- Terminal that joins one feeder wire, up to 300 kcmil (about 16 across), to the lower end of a phase bar. It carries 225 A continuously.
- Datum: the bolt hole in the bar. The bar is 25 wide and 6 thick; the 11 mm hole is 12.5 from its end. An M10 bolt with a 23 mm conical washer goes through it.
- The wire comes straight up from below and is clamped from the front with a hand tool.
- The enclosure's bottom wall is 301 below the hole, and the wire needs 254 of that for bending.
- The next bars are 53 away, centre to centre; keep 19 through air between phases. An earthed plate lies 82 in front of the bar; keep 12.7 from it.
- In a 17 kA peak fault, neighbours push each other sideways with 2e-7 × 17,000² / 0.053 = 1,090 N/m.
- 9,000 a year.

Seen from the side, barrel, tang and heel form one constant profile. It is therefore extruded in aluminium and sawn into 25 mm lengths, the width of the bar. Only the wire's bore, the clamping thread and the bolt hole are machined, and then the lug is tinned.

The tang is 6 thick: 225 / 150 = 1.5 A/mm², rising to 225 / 87 = 2.6 beside the 10.5 hole. One bolt alone would let a sideways push swing the lug. So a heel, 3 deep, hooks over the bar's end with 0.2 of play and stops it.

The barrel begins 13 from the bolt, which clears the washer's 11.5 radius. It is 25 long, so the lug ends 38 below the bolt and leaves 263 for bending. The 18.5 bore takes the wire with room for loose strands. Above it, the 41 high barrel has 16 mm of M16 thread, one full diameter.

Neighbouring lugs are 28 apart, well over the 19 required.

CAD program (CadQuery, mm):

```python
"""Main lug."""

import cadquery as cq

BAR_END = 12.5
LUG_W, LUG_H, LUG_BARREL, LUG_TANG, LUG_BORE, LUG_BORE_Z, LUG_SCREW = 25, 41, 25, 6, 18.5, 15.5, 16  # to 300 kcmil
LUG_TOE = 12
LUG_GAP = 13
LUG_HEEL = (5, 3)
MAIN_LUG_HOLE = 10.5

LUG_SCREW_Y = -LUG_GAP - LUG_BARREL / 2
LUG_STOP = -BAR_END - 0.2
LUG_SECTION = [(-LUG_GAP - LUG_BARREL, 0), (LUG_STOP - LUG_HEEL[0], 0), (LUG_STOP - LUG_HEEL[0], -LUG_HEEL[1]), (LUG_STOP, -LUG_HEEL[1]), (LUG_STOP, 0),
               (LUG_TOE, 0), (LUG_TOE, LUG_TANG), (-LUG_GAP, LUG_TANG), (-LUG_GAP, LUG_H), (-LUG_GAP - LUG_BARREL, LUG_H)]

lug = (
    cq.Workplane("YZ")
    .polyline(LUG_SECTION)
    .close()
    .extrude(LUG_W / 2, both=True)
    .edges("|X")
    .fillet(0.5)
)

bore = (
    cq.Workplane("XZ", origin=(0, -(LUG_GAP - 2), LUG_BORE_Z))
    .circle(LUG_BORE / 2)
    .extrude(LUG_BARREL + 2)
)
screw = (
    cq.Workplane("XY", origin=(0, LUG_SCREW_Y, LUG_BORE_Z))
    .circle(LUG_SCREW / 2)
    .extrude(2 * (LUG_H - LUG_BORE_Z))
)  # M16
hole = cq.Workplane("XY").circle(MAIN_LUG_HOLE / 2).extrude(LUG_H, both=True)

result = lug.cut(bore).cut(screw).cut(hole)
```
